Our drone carries its satellite receiver on a thin mast, and I need the mast's lower fitting. The mast is a carbon rod, 4 outside and 2 inside, standing upright. The receiver and its seat weigh about 60 g, 170 above the deck.

The deck is a plate 3 thick with a 4.5 hole. An M4 screw comes up through it and reaches 7 above the surface. Nearby, two screw heads 5.5 across are centred 13 from the mast's axis.

Jolts reach 3 g in any direction. It stands in the open, in drizzle. The rod can be bonded, and the whole mast should come off with one screw. One per aircraft, 150 a year.

At 3 g the receiver pulls sideways with 0.06 x 3 x 9.81 = 1.8 N, or about 0.3 N m at the deck. A small round fitting is enough, turned from 6061-T6 bar and anodised.

The base is 18 across, as wide a stance as the neighbouring heads allow: they come within 10.25 of the axis, which leaves 1.25. A cone leads from the base, 3 thick, into a column 9 across. The whole is 36 tall.

The rod is bonded into a 4.1 bore, 18 deep, from the top. The M4 thread enters 8 from below, so the screw's 7 mm fits. Nearly 8 mm of solid metal stays between the two holes, and adhesive can't reach the thread.

The model, in CadQuery:

```python
"""Mast foot."""

import cadquery as cq

M4 = 4
PITCH = 0.7
MAST_D = 4
MAST_FOOT = (18, 3, 9, 36)
MAST_SOCKET = 18
MAST_BORE = MAST_D + 0.1
MAST_THREAD = 8
SPARE = 3

MAST_FOOT_PROFILE = [
    (MAST_FOOT[0] / 2, MAST_FOOT[1]),
    (MAST_FOOT[2] / 2, MAST_FOOT[1] + 3),
    (MAST_FOOT[2] / 2, MAST_FOOT[3] - 2),
    (MAST_FOOT[2] / 2 - 1, MAST_FOOT[3]),
]

# A body of revolution about Z from (radius, height) points.
foot = (
    cq.Workplane("XZ")
    .polyline([(0, 0), (MAST_FOOT[0] / 2, 0), *MAST_FOOT_PROFILE, (0, MAST_FOOT[3])])
    .close()
    .revolve(360, (0, 0, 0), (0, 1, 0))
)
foot = foot.faces(">Z").workplane().hole(MAST_BORE, MAST_SOCKET)

# A blind thread, with its core hole some pitches deeper.
foot = foot.faces("<Z").workplane().hole(M4, MAST_THREAD)
foot = foot.faces("<Z").workplane().hole(M4 - PITCH, MAST_THREAD + SPARE * PITCH)

result = foot
```
